- Job: when the tank is out of a spraying drone, park the loose end of a feed hose so that it doesn't drag on the ground.
- Mounting: the outer face of a side beam, 3.2 mm thick there, with two 4 mm holes 16 mm apart, one above the other. Two 3.5 x 9.5 mm tapping screws come from inside. Datum: midway between the holes.
- The beam's lower edge is 53 mm below the datum. The coupling must hang below that edge, close to the beam's plane.
- Hose end: a quick coupling, 16 mm across and 44 mm long, with a 6 mm bore that opens into a wider chamber 12 mm in.
- The coupling is pushed on and pulled off by hand, and must stay on while the drone is driven about. Hose and coupling pull with about 5 N.
- Rain, sun and crop chemicals.
- 20,000 a year.

Parking by hand suggests a snap peg in the coupling's own bore, with no loose cap to lose. Holder and peg are one moulding in glass-filled nylon.

A 34 mm square body takes the two screws in bosses with 2.9 mm pilots. A narrow leg runs down to 68 mm below the datum, 15 mm past the beam's edge, so the 16 mm coupling hangs free although its axis is only 3.5 mm out from the beam's face. The body is a shell 12 mm deep with 2 mm walls, open toward the beam, so it cools evenly.

The peg is 5.9 mm across for the 6 mm bore. Barbs 6.8 mm across catch behind the bore's end, 12 mm in. A 2.8 mm slot splits the peg into two prongs, and flats leave them 3.6 mm thick, so the barbs can close as they pass the bore.

CAD program (CadQuery, mm):

```python
"""Hose holder. Keeps a feed hose off the ground while the tank is out."""

import cadquery as cq

DRAFT = 1.5
HOLDER_SCREWS = ((0, 8), (0, -8))
HOLDER_OUTLINE, HOLDER_PEG = [(-17, -17, 4), (7, -17, 2), (9, -68, 2), (17, -68, 2), (17, 17, 4), (-13, 17, 4)], (13, -3.5, -68)
# the outline, 2 mm further in
HOLDER_CAVITY = [(-14.7509, -15, 2), (8.9231, -15, 4), (10.9231, -66), (15, -66), (15, 15, 2), (-11.2215, 15, 2)]
PEG_D = 6
PEG_L = 12
PEG_BARB = 0.45


def outline(*corners):
    """A polygon; a corner's third number rounds it."""
    points = [c[:2] for c in corners]
    flat = cq.Sketch().polygon(points + points[:1])
    for x, y, r in (c for c in corners if len(c) > 2):
        flat.vertices(cq.selectors.NearestToPointSelector((x, y, 0))).fillet(r).reset()
    return flat


(x, y, z), r = HOLDER_PEG, PEG_D / 2 - 0.05

body = cq.Workplane("XZ").placeSketch(outline(*HOLDER_OUTLINE)).extrude(12, taper=DRAFT)
cavity = cq.Workplane("XZ").placeSketch(outline(*HOLDER_CAVITY)).extrude(10, taper=DRAFT)
bosses = (
    cq.Workplane("ZX", origin=(0, -10, 0))
    .pushPoints([(v, u) for u, v in HOLDER_SCREWS])
    .circle(7 / 2)
    .extrude(10, taper=1)
)

# the coupling is parked on it
peg = (
    cq.Workplane("XZ", origin=HOLDER_PEG)
    .polyline([
        (0, 1),
        (r, 1),
        (r, -PEG_L),
        (r + PEG_BARB, -PEG_L - PEG_BARB),
        (r - 0.4, -PEG_L - 3),
        (0, -PEG_L - 3),
    ])
    .close()
    .revolve(360, (0, 0, 0), (0, 1, 0))
)

slot_length = PEG_L + 3.5
slot_plane = cq.Workplane("XZ", origin=(x, 0, z - 0.5 - slot_length / 2))
slot = slot_plane.rect(2.8, slot_length).extrude(3.5, taper=DRAFT)
# flats, so that the barbs close into the bore
flat = slot_plane.rect(8, slot_length).extrude(1.7, combine=False)

screw_holes = cq.Workplane("XZ").pushPoints(HOLDER_SCREWS).circle(2.9 / 2).extrude(10, taper=0.5)

result = body.cut(cavity).union(bosses).union(peg)
for tool in (slot, flat):
    result = result.cut(tool).cut(tool.mirror("XZ", (0, y, 0)))
result = result.cut(screw_holes)
```
